Stacked 270 mm long, these sheets form the stator core of a six-pole servo motor that runs to 2,000 rpm and peaks at 150 Nm. All sizes are about the shaft's axis: the rotor is 112.8 mm across and needs 0.6 mm of air gap, with about 0.36 T in it; outside, the stack is held without pins in an aluminium housing bored 170 H7, which may reach 100 °C and can be warmed to 170 °C for fitting. The winding has 18 coils of 7 turns, each turn nine 1.2 mm wires, with one coil side in each of 36 slots, and a thin twin lead must pass along the outside of the stack. A year's motors take 162,000 sheets.

At 162,000 a year a progressive die pays, so each ring is stamped from 0.5 mm M400-50A. A phosphate skin insulates it from the next; the field turns at only 100 Hz.

- Bore 114 mm, for the 0.6 mm gap.
- Teeth are 3 mm wide with parallel flanks. They gather a 9.95 mm pitch, so they run at 0.36 × 9.95 / 3 = 1.2 T.
- The slots widen outwards to a floor at 78 mm radius. Their 168 mm² takes 63 wires, 71 mm² of copper, or 42 %. The 2.6 mm mouth passes the 1.2 mm wires.
- The outside is 170.25 mm, +0.12/0, which is 0.21 to 0.37 mm tight in the bore. At 100 °C the aluminium gives up 170 × 11e-6 × 80 = 0.15 mm, so the stack stays tight.
- A 4 by 3 mm groove in the back takes the lead. It lies over a tooth, where the iron is deepest, and also clocks the stack while it is fitted.

The part in build123d (millimetres):

```python
"""Lamination."""

from math import cos, radians, tan
from build123d import *

SEAT_D = 170
STATOR_BORE = 114
STACK_FIT = 0.25
SHEET_T = 0.5  # electrical steel M400-50A, insulated by a phosphate skin
SLOTS, SLOT_MOUTH, TOOTH_W, TOOTH_TIP, SLOT_NECK, SLOT_FLOOR = 36, 2.6, 3, 58.2, 59.3, 78  # the slots' corners are drawn sharp
BACK_GROOVE = (4, 3)  # it takes the brake's lead, and clocks the stack on the shrinking mandrel: width, depth


def outline(points, plane=Plane.XY):
    """A closed outline; a point's third number rounds that corner."""
    with BuildSketch(plane) as sketch:
        Polygon(*[p[:2] for p in points], align=None)
        for x, y, radius in (p for p in points if len(p) == 3):
            fillet(sketch.vertices().sort_by_distance((x, y, 0))[0], radius)
    return sketch.sketch


def slot_side(radius):
    """Half the slot's width: the teeth have parallel flanks."""
    half = radians(180 / SLOTS)
    return radius * tan(half) - TOOTH_W / 2 / cos(half)


SLOT_HALF = [(STATOR_BORE / 2 - 1.5, SLOT_MOUTH / 2), (TOOTH_TIP, SLOT_MOUTH / 2), (SLOT_NECK, slot_side(SLOT_NECK)), (SLOT_FLOOR, slot_side(SLOT_FLOOR))]
SLOT = [(x, -y) for x, y in SLOT_HALF] + SLOT_HALF[::-1]
GROOVE_FLOOR = SEAT_D / 2 - BACK_GROOVE[1]  # over a tooth

with BuildPart() as sheet:
    with BuildSketch():
        Circle((SEAT_D + STACK_FIT) / 2)
        Circle(STATOR_BORE / 2, mode=Mode.SUBTRACT)
        with PolarLocations(0, SLOTS, 180 / SLOTS):
            add(outline(SLOT), mode=Mode.SUBTRACT)
        with Locations((0, GROOVE_FLOOR)):
            Rectangle(BACK_GROOVE[0], SEAT_D / 2, align=(Align.CENTER, Align.MIN), mode=Mode.SUBTRACT)
    extrude(amount=SHEET_T)

result = sheet.part
```
